Two of these walls, 80 a year, form the flanks of a granulator's welded feed hopper, which takes blows from scrap and is tipped back by a cylinder on each flank. With the rotor's axis and the chamber's top as datum (rearward, up), the wall meets a 6 mm back at 598 to 604 mm, with tabs 132 mm long at heights 368 and 1,394; a 6 mm roof with its underside at 1,588 mm and slots for 132 mm tabs at 28 and 413 mm; and a 10 mm front at -164 to -154 mm, with one such tab at height 307, which above 423 mm widens into a frame that passes in front of the wall. Below 169 mm the front leans, from -171 mm back to -150 mm at the foot; the cylinder pushes with 3.1 kN on a 130 mm disc at (305, 607), 71 mm outside the wall.

The wall has to locate its neighbours for welding and carry the cylinder's push. It is one flat piece of 6 mm S235, laser-cut, about 58 kg. At 80 a year, slots and tabs cut with the outline replace a welding fixture.

Slots 0.2 mm larger than the tabs take the back and the front. Two tabs on the upper edge go through the roof and stand 8 mm proud, where they can be welded from outside.

The wall runs 8 mm past the back and 6 mm past the front, which gives each corner a ledge for a fillet weld. At 423 mm its front edge steps back to -154 mm, because there it butts against the frame from behind. The lowest part follows the leaning front.

The cylinder's offset gives 3.1 x 71 = 220 N·m. The disc spreads this over 130 mm, as a push and pull of 220 / 0.13 = 1.7 kN.

The model, in CadQuery:

```python
"""Hopper side."""

import cadquery as cq

TOP_Z = 1183
WALL = 6
HOPPER_FRONT, HOPPER_BACK, SIDE_EDGES = -164, 598, (-170, 612)
ROOF_Z = 2771
TAB_L, TAB_PROUD, TAB_PLAY = 132, 8, 0.2
SIDE_TABS_Y = (28, 413)
BACK_TABS_Z = (1551, 2577)
FRONT_TAB_Z = 1490
COLLAR_Z = 1352
COLLAR_FOOT = (-150, TOP_Z)
FRAME_T = 10
FRAME_Z = (1606, 2799)


def tabs(centres, edge, reach):
    return [p for c in centres for p in ((c - TAB_L / 2, edge), (c - TAB_L / 2, edge + reach), (c + TAB_L / 2, edge + reach), (c + TAB_L / 2, edge))]


seat = HOPPER_FRONT + FRAME_T
corners = [COLLAR_FOOT, (SIDE_EDGES[0], COLLAR_Z), (SIDE_EDGES[0], FRAME_Z[0]), (seat, FRAME_Z[0]), (seat, ROOF_Z),
           *tabs(SIDE_TABS_Y, ROOF_Z, WALL + TAB_PROUD), (SIDE_EDGES[1], ROOF_Z), (SIDE_EDGES[1], TOP_Z)]
wall = (
    cq.Workplane("XY", origin=(0, -TOP_Z, 0))
    .polyline(corners).close()
    .extrude(WALL)
    .pushPoints([(HOPPER_BACK + WALL / 2, z) for z in BACK_TABS_Z])
    .rect(WALL + TAB_PLAY, TAB_L + TAB_PLAY)
    .cutBlind(WALL)
    .pushPoints([(HOPPER_FRONT + FRAME_T / 2, FRONT_TAB_Z)])
    .rect(FRAME_T + TAB_PLAY, TAB_L + TAB_PLAY)
    .cutBlind(WALL)
)

result = wall
```
